- Covers the screw hole at a toy robot's elbow and looks like the joint's pivot.
- Datum: the forearm's flat ABS side, on the elbow axis.
- The hole is 6.0 mm across and 3.0 mm deep, then narrows. The screw's head lies 6 mm down.
- The side is flat for 6.8 mm above and below the axis. A groove begins 6.9 mm in front. Behind, the side starts to round off at 4.4 mm, with a 7 mm radius.
- It may stand out by up to 5 mm.
- A child may pull at it with 90 N; it must stay on for good. The screw needn't be reached again.
- Wanted: 200,000 a year.

Since the screw is never needed again, the cap can be cemented. ABS suits that, because the forearm is ABS too and the same solvent softens both.

A tubular spigot of 5.95 mm goes 2.8 mm into the 6.0 mm hole, well clear of the screw's head. Its full diameter is 2.4 mm long, which gives π x 5.95 x 2.4 = 45 mm² of joint. A pull of 90 N then shears the cement at 2 MPa. The tip is chamfered so that it enters easily.

The visible disc is 13 mm across and 3 mm high, inside the flat above and below and short of the groove. Behind the axis its rim stands up to 0.3 mm off the rounded side, a small gap that I accept. The disc is hollow underneath, with 1.6 mm left in the top, so it has no thick middle to sink.

The model, in FreeCAD:

```python
"""Elbow cap. Cemented into the elbow screw's well; x from the forearm's side."""

import math
import FreeCAD as App
import Part
from FreeCAD import Vector

ELBOW_CAP_R = 6.5
ELBOW_CAP_HIGH = 3
CAP_SEAT_D = 6


def outline(corners):
    """A face through corners (radius, x) or (radius, x, rounding), rounded where they have a radius."""
    turns = []
    for before, here, after in zip(corners[-1:] + corners[:-1], corners, corners[1:] + corners[:1]):
        p = Vector(here[1], here[0], 0)
        if len(here) == 2:
            turns.append((p,))
            continue
        r = here[2]
        a = (Vector(before[1], before[0], 0) - p).normalize()
        b = (Vector(after[1], after[0], 0) - p).normalize()
        half = a.getAngle(b) / 2
        middle = (a + b).normalize()
        turns.append((p + a * (r / math.tan(half)), p + middle * (r / math.sin(half) - r), p + b * (r / math.tan(half))))
    edges = []
    for turn, following in zip(turns, turns[1:] + turns[:1]):
        if len(turn) == 3:
            edges.append(Part.Arc(*turn).toShape())
        edges.append(Part.LineSegment(turn[-1], following[0]).toShape())
    return Part.Face(Part.Wire(edges))


def turned(section):
    """A section of (radius, place along the axis) revolved about the x axis."""
    return outline(section).revolve(Vector(0, 0, 0), Vector(1, 0, 0), 360)


r, spigot = ELBOW_CAP_R, (CAP_SEAT_D - 0.05) / 2
piece = turned([(0, ELBOW_CAP_HIGH), (r - 1.3, ELBOW_CAP_HIGH, 0.6), (r - 0.1, ELBOW_CAP_HIGH - 1.2, 0.6), (r, 0), (r - 1.1, 0), (r - 1.3, 1.3), (spigot, 1.4),
                (spigot, -2.4), (spigot - 0.3, -2.8), (spigot - 1.2, -2.8), (spigot - 1.3, 1.4), (0, 1.4)])

result = piece
Part.show(result)
```
